This crosswise member closes one end of a carriage that carries a robot arm over two guide shafts. Positions are measured along it from its middle.

- Guide blocks bolt on from below at ±225 mm, with M8.
- Two plates under the arm bolt on top at ±110 mm, and brackets for them on the inner face at ±110 mm. Each plate presses with up to 1.2 kN.
- A drive plate hangs below at −155 ±22.5 mm; at one end of the carriage two posts also stand on the outer face at ±85 mm, and smaller fittings sit on top between −22.5 and 225 mm. All use M8 and need some adjustment.
- At the end of the carriage's travel, two buffers strike the outer face at ±225 mm, 15 mm above the underside, with up to 1.1 kN each.
- The adjoining side members are 90 mm high, and their outer faces lie at ±247.5 mm. A flat plate covers each corner, with two 9 mm holes 22.5 mm above and below mid-height.

The shop has no welding. 1000 a year are needed.

So many M8 fixings on four faces, all needing adjustment, call for slots instead of drilled holes. A slotted aluminium extrusion of one by two 45 mm cells gives a slot at every place asked for, and its 90 mm height matches the side members.

It is sawn to 495 mm, flush with the side members' outer faces. The two core holes at each end are tapped M8, 22 mm deep. They already lie 22.5 mm above and below the middle, so the corner plates screw straight in.

Strength is ample. Even if both plates press with 1.2 kN at once, 115 mm inside the guide shafts, that makes 138 Nm. On a section modulus of about 27,800 mm³ that is 5 MPa, and the member bends some 0.04 mm. The buffers strike in line with the side members, but the arm and the drive are bolted to this one between them, so a stop bends it sideways. Even if the whole blow of 1.1 kN a buffer came from the plates at ±110 mm, that makes 127 Nm. On a sideways section modulus of about 13,000 mm³ that is 10 MPa, and the member bends some 0.14 mm. The section is chosen for its slots and height.

The model, in build123d:

```python
"""End member. Its length lies along z, from its middle, and its top faces +y."""

import functools
from types import SimpleNamespace as Sizes
from build123d import *

TAP_DRILL = {2: 1.6, 3: 2.5, 4: 3.3, 5: 4.2, 6: 5, 8: 6.8}
CLEAR = {2: 2.4, 3: 3.4, 4: 4.5, 5: 5.5, 6: 6.6, 8: 9}
COUNTERBORE = {3: 6, 4: 7.5, 5: 9.5, 6: 11, 8: 14.5}
CELL = 45  # slot pitch of the extrusions; slot 10, for M8 nuts
SLOT = Sizes(mouth=10, lip=4.5, wide=20, deep=13.5, skin=2.5)
CORE_THREAD = 22
GAUGE = 225  # guide shafts, each side of the member's middle
FRAME_X = GAUGE + CELL / 2
BOLT_SINK = 22


def outline(*corners):
    """A face through corners (u, v); a third number chamfers that corner."""
    points = []
    for before, here, after in zip(corners[-1:] + corners[:-1], corners, corners[1:] + corners[:1]):
        p = Vector(here[:2])
        points += [p + (Vector(q[:2]) - p).normalized() * here[2] for q in (before, after)] if len(here) > 2 else [p]
    face = Face(Wire.make_polygon(points))
    return face if face.normal_at().Z > 0 else Face(Wire.make_polygon(points[::-1]))


def half_section(*corners):
    """The sketch (radius, z) of a turned piece."""
    return Plane.XZ * outline(*corners)


def hole_form(*steps):
    """A hole that goes down from z = 0 through steps (diameter, depth)."""
    end = [(0, -steps[-1][1])] if steps[-1][0] else []
    return Solid.revolve(half_section((0, -steps[0][1]), *[(d / 2, -z) for d, z in steps], *end), 360, Axis.Z)


def plain(d, depth):
    return hole_form((d, 0), (d, depth))


def counterbored(m, head, depth):
    return hole_form((COUNTERBORE[m], 0), (COUNTERBORE[m], head), (CLEAR[m], head), (CLEAR[m], depth))


def holes(form, places):
    with Locations(*places):
        add(form, mode=Mode.SUBTRACT)


def cores(nx, ny):
    return [(CELL * (i - (nx - 1) / 2), CELL * (j - (ny - 1) / 2)) for i in range(nx) for j in range(ny)]


@functools.cache
def slotted_section(nx, ny):
    """An extrusion of nx by ny cells, with a slot in each outer side and a core hole for M8 in each cell."""
    h, w = CELL / 2, SLOT.wide / 2
    floor, web, skin = h - SLOT.deep, w + SLOT.skin, h - SLOT.skin
    slot = [(floor, floor - SLOT.skin), (web, w), (h - SLOT.lip, w), (h - SLOT.lip, SLOT.mouth / 2), (h - 1, SLOT.mouth / 2), (h, SLOT.mouth / 2 + 1)]
    void = [(floor, floor - SLOT.skin), (web, w), (web, skin), (h, skin)]
    with BuildSketch() as section:
        RectangleRounded(nx * CELL, ny * CELL, 2)
        for x, y in cores(nx, ny):
            outer = [(x + dx, y + dy) not in cores(nx, ny) for dx, dy in ((CELL, 0), (0, CELL), (-CELL, 0), (0, -CELL))]
            for k in range(4):
                half = slot if outer[k] else void
                with Locations(Pos(x, y) * Rot(0, 0, 90 * k)):
                    add(outline(*half, *[(u, -v) for u, v in half[::-1]]), mode=Mode.SUBTRACT)
                    if outer[k] and outer[(k + 1) % 4]:
                        add(outline((web, web), (skin, web), (skin, skin), (web, skin)), mode=Mode.SUBTRACT)
            with Locations((x, y)):
                Circle(TAP_DRILL[8] / 2, mode=Mode.SUBTRACT)
        if nx > 1 and ny > 1:
            Rectangle(2 * SLOT.deep, 2 * SLOT.deep, mode=Mode.SUBTRACT)
    return section.sketch


nx = 1
ny = 2
length = 2 * FRAME_X
tapped_ends = (1, -1)
bolts = ()

section = slotted_section(nx, ny)
with BuildPart() as bar:
    extrude(Pos(0, 0, -length / 2) * section, length)
    for end in tapped_ends:
        holes(plain(8, CORE_THREAD), [Pos(x, y, end * length / 2) * Rot(90 - 90 * end, 0, 0) for x, y in cores(nx, ny)])
    for x, z in bolts:
        holes(counterbored(8, BOLT_SINK, CELL), [Pos(x, CELL / 2, z) * Rot(-90, 0, 0)])

result = bar.part
```
